Design the driven pulley for the roll axis of a robot forearm, 400 a year. It bolts to a hollow reducer input, 72 mm in outside diameter, with six M4 threads on a 63 mm circle, and a 50 mm cable sleeve passes through both and turns at another speed. The motor gives 1.91 N m and up to 6,000 rpm through a 30-tooth pulley and a 5 mm pitch HTD belt, 9 mm wide; the input needs 3.15 N m and 3,580 rpm, the belt's middle runs 30.75 mm beyond the input's end face, and a fixed guard stands at 47 mm.

Torque and speed settle the tooth count. 3.15/1.91 × 30 asks for at least 49.5 teeth, and 6,000/3,580 × 30 allows 50.3, so it has 50.

The pulley is turned from 6061 bar, and its grooves are milled. A 3 mm deep recess fits over the 72 mm input and centres it. The 52 mm bore clears the sleeve by about 1 mm all round. Six through holes on the 63 mm circle leave just over 3 mm of metal both to the bore and to the groove floors.

The body reaches out to the belt's plane at 85 mm diameter, and its end forms one rim, 1.6 mm above the belt's back. The grooves run out through the other end, so the cutter passes freely and the belt slides on. The pulley ends at 36 mm, which leaves 11 mm before the guard for a loose rim and the screw heads.

The model, in build123d:

```python
"""Roll pulley."""

import math
from typing import NamedTuple
from build123d import *

STOCK = 3
LEAD_IN = 0.5
PITCH = {3: 0.5, 4: 0.7, 5: 0.8, 6: 1, 8: 1.25, 10: 1.5, 12: 1.75}
CORE_DRILL = {3: 2.5, 4: 3.3, 5: 4.2, 6: 5, 8: 6.8, 10: 8.5, 12: 10.2}
CLEAR = {3: 3.4, 4: 4.5, 5: 5.5, 6: 6.6, 8: 9, 10: 11, 12: 13.5}


class Motor(NamedTuple):
    """An AC servo with brake and encoder, by its catalogue sizes"""
    square: float
    flange: float
    pilot: float
    pilot_height: float
    circle: float
    screw: int
    shaft: float
    shaft_length: float
    stator: float  # these three are lengths from the flange face
    brake: float
    length: float
    key: tuple  # DIN 6885: width, height, length


MOTOR_400W = Motor(60, 7, 50, 3, 70, 4, 14, 30, 76, 106, 130, (5, 5, 18))
MOTOR4_X = -76
R4_X = -165
R4_INPUT_D = 72
R4_INPUT = 75
INPUT_BORE = 52
R4_PULLEY_CIRCLE = 63
PILOT_DEPTH = 3
TRAY_Y = 96
FORK_Y = (-86, 76)
BELT_PITCH = 5
CORD_OFFSET = 0.57
PULLEY_TEETH = {4: 50, 5: 40, 6: 25}
PULLEY_FLANGE, PULLEY_FACE, PULLEY_HUB = 3, 10.5, (28, 9)
GROOVE_DEPTH, GROOVE_R, GROOVE_FLANK, GROOVE_TIP = 2.16, 1.6, 6, 0.5  # the HTD 5M groove: round floor, open flanks, rounded tips
PULLEY_GAP = 8.5  # from the motor's face
WRIST_Y = (-47, 52)
R5_SPIGOT = (70, 2.5)
R5_PULLEY_CIRCLE = 28
WAYS = {"+X": Vector(1, 0, 0), "-X": Vector(-1, 0, 0), "+Y": Vector(0, 1, 0), "-Y": Vector(0, -1, 0), "+Z": Vector(0, 0, 1), "-Z": Vector(0, 0, -1)}


def polar(r, angle, centre=(0, 0)):
    return centre[0] + r * math.cos(math.radians(angle)), centre[1] + r * math.sin(math.radians(angle))


def spread(count, start=0):
    return [start + 360 * k / count for k in range(count)]


def ring(d, angles, centre=(0, 0)):
    return [polar(d / 2, a, centre) for a in angles]


def point(way, level, spot):
    """A spot (x, y), (x, z) or (y, z) on the face that lies across way at level."""
    return Vector(*spot[:"XYZ".index(way[1])], level, *spot["XYZ".index(way[1]):])


def facing(way, level, spot=(0, 0), turn=0):
    """The place at that spot whose z runs along way, and whose x lies at the angle turn on the face."""
    return Location(Plane(point(way, level, spot), point(way, 0, polar(1, turn)), WAYS[way]))


class Cut(NamedTuple):
    """Machined features that enter a face: drill, tap (blind), tap through, ream, sink (counterbore), seat (bored), back (faced from behind), groove (for an O-ring)."""
    kind: str
    name: str
    d: float
    depth: float
    way: str
    level: float
    spots: list = [(0, 0)]
    above: float = 0  # stock over the face that goes with it
    cored: float = 0  # diameter that is open before

    def places(self, lift=0):
        return [facing(self.way, self.level, s) * Pos(0, 0, lift) for s in self.spots]


class Flat(NamedTuple):
    """A machined face: all that stands over the level within the rectangle goes."""
    name: str
    way: str
    level: float
    centre: tuple
    size: tuple
    above: float = 2 * STOCK
    corner: float = 0
    turn: float = 0


def cutters(cut):
    """The solids that one feature takes away."""
    if isinstance(cut, Flat):
        rim = Wire.make_rect(*cut.size)
        rim = rim.fillet_2d(cut.corner, rim.vertices()) if cut.corner else rim
        return [facing(cut.way, cut.level, cut.centre, cut.turn) * Solid.extrude(Face(rim), (0, 0, cut.above))]
    r, top = cut.d / 2, cut.above or 0.5
    side = [(r, top), (r, -cut.depth)]
    if cut.kind == "tap":
        side += [(CORE_DRILL[cut.d] / 2, -cut.depth), (CORE_DRILL[cut.d] / 2, -cut.depth - 3 * PITCH[cut.d])]
    if cut.kind == "seat" and not cut.above:
        side = [(r + LEAD_IN + 0.01, 0.01), (r, -LEAD_IN), (r, -cut.depth)]
    core = cut.cored / 2 if cut.kind == "groove" else 0
    points = [(core, side[0][1]), *side, (core, side[-1][1])]
    tool = Solid.revolve(Face(Wire.make_polygon([(x, 0, z) for x, z in points])), 360, Axis.Z)
    return [place * tool for place in cut.places()]


def machine(cuts):
    """Cuts the features into the part that is being built: faces and seats in turn, then the holes."""
    for cut in cuts:
        if isinstance(cut, Flat) or cut.kind in ("seat", "back", "sink"):
            add(cutters(cut), mode=Mode.SUBTRACT)
    if holes := [tool for cut in cuts if isinstance(cut, Cut) and cut.kind not in ("seat", "back", "sink") for tool in cutters(cut)]:
        add(holes, mode=Mode.SUBTRACT)


def profile(start, outside, inside=(), edge=LEAD_IN):
    """The half section (r, z) of a round piece, with its outer corners chamfered. outside, inside: steps (diameter, up to z) from start."""
    def side(steps):
        return [(d / 2, z) for (d, to), since in zip(steps, [start, *(s[1] for s in steps)]) for z in (since, to)]
    loop, out = side(outside) + side(inside or [(0, outside[-1][1])])[::-1], []
    for a, b, c in zip(loop[-1:] + loop, loop, loop[1:] + loop[:1]):
        before, after = math.dist(a, b), math.dist(b, c)
        if edge and b[0] and (b[0] - a[0]) * (c[1] - b[1]) > (b[1] - a[1]) * (c[0] - b[0]) and min(before, after) > 2 * edge:
            out += [tuple(q + (p - q) * edge / way for p, q in zip(end, b)) for end, way in ((a, before), (c, after))]
        else:
            out.append(b)
    return out


def turned(points, place=Location()):
    """The solid of revolution of a half section, about the z of place."""
    with BuildPart() as round_part:
        with BuildSketch(Plane.XZ):
            Polygon(*points, align=None)
        revolve(axis=Axis.Z)
    return round_part.part.solid().moved(place)


def outline(points, radius=0):
    """A flat face through corners (x, y) or (x, y, radius)."""
    with BuildSketch() as sketch:
        Polygon(*[p[:2] for p in points], align=None)
        for p in points:
            if r := p[2] if len(p) > 2 else radius:
                fillet(sketch.vertices().sort_by_distance(p[:2])[0], r)
    face = sketch.sketch.face()
    return face if face.normal_at().Z > 0 else -face


ACROSS = {"X": Plane.YZ, "Y": Plane.XZ, "Z": Plane.XY}


def laid_on(face, axis, level):
    """A flat face, drawn in (x, y), (x, z) or (y, z), at that level on the axis."""
    return Pos(point("+" + axis, level, (0, 0))) * (ACROSS[axis] * face)


def prism(face, axis, start, end):
    return Solid.extrude(laid_on(face, axis, start), point("+" + axis, end - start, (0, 0)))


def span(xs, ys, radius=0):
    return outline([(xs[0], ys[0]), (xs[1], ys[0]), (xs[1], ys[1]), (xs[0], ys[1])], radius)


def pitch_d(teeth):
    return teeth * BELT_PITCH / math.pi


def keyway(shaft, key, start, end):
    """A DIN 6885 keyway in a hub, on its +x side."""
    return prism(span((0, keyway_reach(shaft, key)), (-key[0] / 2, key[0] / 2)), "Z", start - 1, end + 1)


def keyway_reach(shaft, key):
    return shaft / 2 + round(0.4 * key[1] + 0.3, 1)


BELT_Y = TRAY_Y + PULLEY_GAP + PULLEY_FLANGE  # where the teeth of the wrist pulleys begin


def pulley_d(teeth):
    return round(pitch_d(teeth) - 2 * CORD_OFFSET, 2)


def groove_side(teeth):
    """One side of the groove that lies along x: the centres of its floor and of the tip beside it, the way square to the flank between them, and the angle at which the tip meets the rim."""
    rim, normal = pulley_d(teeth) / 2, 90 + GROOVE_FLANK
    floor = rim - GROOVE_DEPTH + GROOVE_R, 0
    start = Vector(polar(GROOVE_R + GROOVE_TIP, normal, floor))
    along = start.dot(Vector(polar(1, GROOVE_FLANK)))
    tip = polar(math.sqrt(along**2 + (rim - GROOVE_TIP) ** 2 - start.length**2) - along, GROOVE_FLANK, (start.X, start.Y))
    return floor, tip, normal, math.degrees(math.atan2(tip[1], tip[0]))


HUB_END = PULLEY_FLANGE + PULLEY_FACE + PULLEY_HUB[1]
RIM_D = {4: 85, 5: 69}
R5_LENGTH = WRIST_Y[0] - FORK_Y[0] + R5_SPIGOT[1]
TEETH_FROM = {4: MOTOR4_X + PULLEY_GAP + PULLEY_FLANGE - R4_X - R4_INPUT, 5: BELT_Y + WRIST_Y[0] - R5_LENGTH}
PULLEY_END = {axis: start + PULLEY_FACE for axis, start in TEETH_FROM.items()}
PULLEY_SCREWS = {4: ring(R4_PULLEY_CIRCLE, spread(6)), 5: ring(R5_PULLEY_CIRCLE, spread(4))}
PULLEY_BORE = {4: INPUT_BORE, 5: 10}
PULLEY_CUTS = {axis: [Cut("drill", "Screw holes", CLEAR[4], PULLEY_END[axis] + 1, "+Z", PULLEY_END[axis], spots)] for axis, spots in PULLEY_SCREWS.items()}
ROLL_PULLEY = profile(-PILOT_DEPTH, [(RIM_D[4], TEETH_FROM[4]), (pulley_d(PULLEY_TEETH[4]), PULLEY_END[4])], [(R4_INPUT_D, 0), (PULLEY_BORE[4], PULLEY_END[4])], edge=0.3)
section = ROLL_PULLEY
teeth = PULLEY_TEETH[4]
start = TEETH_FROM[4]
cuts = PULLEY_CUTS[4]
keyed = False

floor, tip, normal, meets = groove_side(teeth)
with BuildSketch() as groove:
    with BuildLine():
        RadiusArc(polar(GROOVE_TIP, meets, tip), polar(-GROOVE_TIP, normal, tip), GROOVE_TIP)
        Line(polar(-GROOVE_TIP, normal, tip), polar(GROOVE_R, normal, floor))
        Polyline(polar(GROOVE_TIP, meets, tip), polar(GROOVE_TIP + 1, meets, tip), (polar(GROOVE_TIP + 1, meets, tip)[0], 0))
        mirror(about=Plane.XZ)
        ThreePointArc(polar(GROOVE_R, normal, floor), polar(-GROOVE_R, 0, floor), polar(GROOVE_R, -normal, floor))
    make_face()
with BuildPart() as wheel:
    add(turned(section))
    add([prism(Rot(0, 0, a) * groove.face(), "Z", start, start + PULLEY_FACE + 1) for a in spread(teeth)], mode=Mode.SUBTRACT)
    if keyed:
        add(keyway(MOTOR_400W.shaft, MOTOR_400W.key, 0, HUB_END), mode=Mode.SUBTRACT)
    machine(cuts)

result = wheel.part
```
